- Covers two belt-driven shafts on the end wall of a baler model. It must come off with a hand tool, for a change of belts.
- Datum: the auger shaft's axis, on the wall's outer face. The cross shaft is 26.5 mm behind and 20.8 mm above.
- Wheels: 9.2 mm across on the auger shaft, 13.4 mm on the cross shaft. Both shafts end 7.1 mm off the wall.
- Two posts, 3.9 mm across and 7.4 mm high, stand 6.6 behind and 5.2 above, and 12.0 behind and 9.4 above. Each has a 1.5 mm hole, 5.4 mm deep.
- A second belt, 9 mm over both strands, comes up from the axle, 1 mm behind and 30.5 mm below.
- A lever sweeps along the wall, its outer face 2.0 mm off.
- A 47 mm tyre turns on the axle, its inner face 8.4 mm off the wall.
- Indoor use. 10,000 a year.

The guard is a shallow cup, die-cast in zinc and painted. Its outline wraps both shafts: 6.5 mm radius round the auger's wheels and 8.8 mm round the cross shaft's, joined by straight sides. With 1.1 mm walls, that leaves 0.8 and 1.0 mm at the rim. The cross shaft's wheel needs its 1.0 mm: the screws stand only 6.8 mm apart, with 0.2 mm of play in their holes, so the guard can sit 0.6 mm askew there. A radius of 8.3 mm would leave only 0.5 mm, and the guard could rub on the wheel.

The face is 1.2 mm thick and rests on the two posts, 7.4 mm off the wall, so the shaft ends have 0.3 mm. Two 1.7 mm tapping screws go through 1.9 mm holes into the posts. Both screws come out from outside, and the belts are then free to reach.

The rim stops 2.3 mm off the wall. If it came down to the wall, the lever would hit it; as it is, the lever passes under with 0.3 mm.

The lower end is cut away up to 1.9 mm below the auger's axis. The axle's belt enters there, and the guard stays 5 mm outside the tyre's circle. The sides have 1 degree of draft.

The part in CadQuery (millimetres):

```python
"""Drive guard.

The origin is on the axle's line, not at the brief's datum: x to the rear, y out from the wall, z up.
The wall's outer face is at y = 108, and the auger shaft's axis at x = -1, z = 30.5.
"""

import cadquery as cq
from math import acos, atan2, cos, degrees, dist, radians, sin

DRAFT = 1
SCREW_HOLE = 1.9
CROSS = (25.5, 51.3)  # the cross shaft, driven from the auger
AUGER = (-1, 30.5)
PULLEY_WIDTH = 2.4
OUTER_BELT = 113.9
SHAFT_END = OUTER_BELT + PULLEY_WIDTH / 2
GUARD_Y, GUARD_POSTS = (110.3, SHAFT_END + 0.3), [(5.6, 35.7), (11, 39.9)]  # screwed on, for a change of belts
GUARD_FACE = GUARD_Y[1] + 1.2


def polar(r, angle, centre=(0, 0)):
    return centre[0] + r * cos(radians(angle)), centre[1] + r * sin(radians(angle))


def plane(y):
    """The (x, z) workplane across Y; its normal is -Y."""
    return cq.Workplane("XZ", origin=(0, y, 0))


def guard_outline(wall, y):
    """Round the auger's and the cross shaft's wheels."""
    small, large, heading = 6.5 - wall, 8.8 - wall, degrees(atan2(CROSS[1] - AUGER[1], CROSS[0] - AUGER[0]))
    spread = degrees(acos((small - large) / dist(AUGER, CROSS)))
    return (
        plane(y)
        .moveTo(*polar(small, heading - spread, AUGER))
        .lineTo(*polar(large, heading - spread, CROSS))
        .threePointArc(polar(large, heading, CROSS), polar(large, heading + spread, CROSS))
        .lineTo(*polar(small, heading + spread, AUGER))
        .threePointArc(polar(small, heading + 180, AUGER), polar(small, heading - spread, AUGER))
        .close()
    )


guard = guard_outline(0, GUARD_Y[0]).extrude(GUARD_Y[0] - GUARD_FACE, taper=DRAFT)
pocket = guard_outline(1.1, GUARD_Y[0]).extrude(GUARD_Y[0] - GUARD_Y[1], taper=DRAFT)

# way in for the belt from the axle
way_in = (
    plane(GUARD_Y[1] + 2)
    .center(2.5, 24.3)
    .rect(25, 8.6)
    .extrude(GUARD_Y[1] + 2 - GUARD_Y[0] + 1, taper=DRAFT)
)

screw_holes = (
    plane(GUARD_Y[1])
    .pushPoints(GUARD_POSTS)
    .circle(SCREW_HOLE / 2)
    .extrude(GUARD_Y[1] - GUARD_FACE)
)

result = guard.cut(pocket).cut(way_in).cut(screw_holes)
```
